A steel plunger rod only 2 mm thick has to be fixed to the arm that drives it, and fingers must be able to pull it when the syringe is off the instrument. Design the piece between rod and arm.

The datum is the arm's top face, 7.6 mm wide. An M4 stud comes up through it from a thumbwheel and stands 6 mm out. The rod's lower end belongs at height 10.5. The syringe's glass, 7.8 across, ends at height 17.5 when the arm is at the top, and the arm may rise another 0.5. A panel stands 15 mm behind the axis.

The drive can push or pull with 150 N. The liquid does not come here, apart from drips. We make 1,000 a year.

It is a small knob with a thread below and a rod above, so it is turned from 6061 bar in one piece.

The flange is 13 across and 5 high with a fully rounded edge, comfortable to pinch and clear of the panel. Its flat underside is 8 across and covers the arm's width. The M4 thread is 7.5 deep, so the 6 mm stud never bottoms and the thumbwheel always draws the flange down on to the arm.

A neck of 6.8 rises to height 16. That leaves 1.5 to the glass, and 1.0 at overrun. The rod is bonded into a 2.05 hole 5.5 deep. In pull, 150 N over π × 2 × 5.5 = 35 mm² is 4.3 MPa, which suits a retaining adhesive. In push the rod stands on the hole's floor. The program draws this hole and the tap drill's with flat ends, 1.6 mm apart. Ordinary 118° drill points would add 0.6 to the one and 1.0 to the other, and the two would meet. So the rod's hole must be finished to its 5.5 with a flat-bottomed drill or end mill. That leaves 0.6 mm of metal over the tap drill's point and 1.2 mm under the rod's rim, where 150 N over π × 2 × 1.2 = 7.5 mm² is a shear of 20 MPa, which 6061 bears easily.

CAD program (build123d, mm):

```python
"""Sample button. It stands upright along z, and the arm's top face, the datum, lies at z = 99."""

from build123d import *

UP = (0, 0, 1)
DOWN = (0, 0, -1)
STANDING = (Align.CENTER, Align.CENTER, Align.MIN)
PITCH = {2.5: 0.45, 3: 0.5, 4: 0.7, 5: 0.8, 6: 1}
ARM_Z = 93
ARM_H = 6
PLUNGER_Z = ARM_Z + ARM_H
WHEEL_THREAD = 4
FLANGE_H = 5
BUTTON_COVE = 0.5
BUTTON_GAP = 1.5
SMALL_FOOT = 116.5
NEEDLE_D = 2
NEEDLE_FOOT = 109.5
BUTTON_D, BUTTON_NECK = 13, 7


def half_section(points):
    """A closed half section from (diameter, z) corners; a third number is the radius of the arc that ends there."""
    with BuildSketch(Plane.XZ) as section:
        with BuildLine():
            for a, b in zip(points, [*points[1:], points[0]]):
                ends = (a[0] / 2, a[1]), (b[0] / 2, b[1])
                if len(b) > 2:
                    RadiusArc(*ends, b[2])
                else:
                    Line(*ends)
        make_face()
    return section.sketch


def drill(points, way, d, depth, lead_in=0):
    with Locations(*[Plane(p, z_dir=way) for p in points]):
        Cylinder(d / 2, depth, align=STANDING, mode=Mode.SUBTRACT)
        if lead_in:
            Cone(d / 2 + lead_in, d / 2, lead_in, align=STANDING, mode=Mode.SUBTRACT)


def core_depth(d, depth):
    return depth + 2 * PITCH[d]


def tap(points, way, d, depth):
    """Blind thread with the tap drill's run-out under it."""
    drill(points, way, d, depth)
    drill(points, way, d - PITCH[d], core_depth(d, depth))


def solid_round(profile):
    return half_section([(0, profile[0][1]), *profile, (0, profile[-1][1])])


def plunger_flange(d, neck, cove):
    """The full-round flange that sits on the arm."""
    r = FLANGE_H / 2
    return [(d - FLANGE_H, PLUNGER_Z), (d, PLUNGER_Z + r, -r), (d - FLANGE_H, PLUNGER_Z + FLANGE_H, -r), (neck + 2 * cove, PLUNGER_Z + FLANGE_H), (neck, PLUNGER_Z + FLANGE_H + cove, cove)]


PLUNGER_THREAD = 7.5
BUTTON_TOP = SMALL_FOOT - BUTTON_GAP
BUTTON_PROFILE = [*plunger_flange(BUTTON_D, BUTTON_NECK - 0.2, BUTTON_COVE), (BUTTON_NECK - 0.2, BUTTON_TOP - 0.3), (BUTTON_NECK - 0.8, BUTTON_TOP)]

with BuildPart() as button:
    revolve(solid_round(BUTTON_PROFILE), Axis.Z)
    tap([(0, 0, PLUNGER_Z)], UP, WHEEL_THREAD, PLUNGER_THREAD)
    drill([(0, 0, BUTTON_TOP)], DOWN, NEEDLE_D + 0.05, BUTTON_TOP - NEEDLE_FOOT)

result = button.part
```
